A swivel castor with a top plate of 60 × 60 mm, corners of 6 mm and M5 holes 24 mm each way from its axis has to hang under an aluminium arm only 26 mm wide, whose two M5 threads lie on the same axis's centre line, 20 mm fore and aft. Design the piece between them for an indoor delivery robot. It should add no more than 6 mm of height, the castor must come off from below by its own four screws, and its plate must bear flat. The wheel pushes up with 220 N, 22 mm off the axis in any direction; 600 a year.

The castor's holes lie outside the arm's width, so an adapter plate is needed. A square of S235 steel, 60 × 60 × 4.76 mm with the castor's own corner radius, covers the castor's plate exactly. It is laser cut and zinc plated.

Two M5 screws hold it to the arm. They are countersunk from below, 2.9 mm deep in 4.76, so nothing stands in the way of the castor's plate. The castor's four M5 threads are tapped right through the steel, which leaves no loose nuts and lets the castor come off alone.

With the wheel trailing sideways, one pair of castor screws takes 110 N plus 220 × 22/48 = 101 N. They lie 11 mm outside the arm's edge, so the plate bends with 2,300 N mm. On a section of 60 × 4.76 mm that gives 10 MPa.

The model, in FreeCAD:

```python
"""Castor mount."""

import FreeCAD as App
import Part
from FreeCAD import Vector

THICK = 4.76
CLEAR = {3: 3.4, 4: 4.5, 5: 5.5, 6: 6.6, 8: 9, 10: 11}  # clearance holes
CASTOR_PLATE, CASTOR_PLATE_R, CASTOR_PITCH, CASTOR_SCREW = 60, 6, 48, 5  # the castor's top plate, screwed on from below
MOUNT_PITCH, MOUNT_SCREW = 40, 5  # hold the castor's mount
SIDES = (-1, 1)


def grid(x, y, middle_y=0):
    """Four places, x and y to each side of the middle."""
    return [(i * x, middle_y + j * y) for j in SIDES for i in SIDES]


CASTOR_THREADS, MOUNT_HOLES = grid(CASTOR_PITCH / 2, CASTOR_PITCH / 2), [(0, side * MOUNT_PITCH / 2) for side in SIDES]
COUNTERSINK_D = 11.2  # ISO 10642 M5

mount = Part.makeBox(CASTOR_PLATE, CASTOR_PLATE, THICK, Vector(-CASTOR_PLATE / 2, -CASTOR_PLATE / 2, 0))
corners = [e for e in mount.Edges if e.BoundBox.ZLength > THICK / 2]
mount = mount.makeFillet(CASTOR_PLATE_R, corners)

for x, y in CASTOR_THREADS:
    mount = mount.cut(Part.makeCylinder(CASTOR_SCREW / 2, THICK + 2, Vector(x, y, -1)))  # M5

for x, y in MOUNT_HOLES:
    mount = mount.cut(Part.makeCylinder(CLEAR[MOUNT_SCREW] / 2, THICK + 2, Vector(x, y, -1)))
    # a screw that comes from below, with a 90 degree head
    mount = mount.cut(Part.makeCone(COUNTERSINK_D / 2, 0, COUNTERSINK_D / 2, Vector(x, y, 0)))

result = mount
Part.show(result)
```
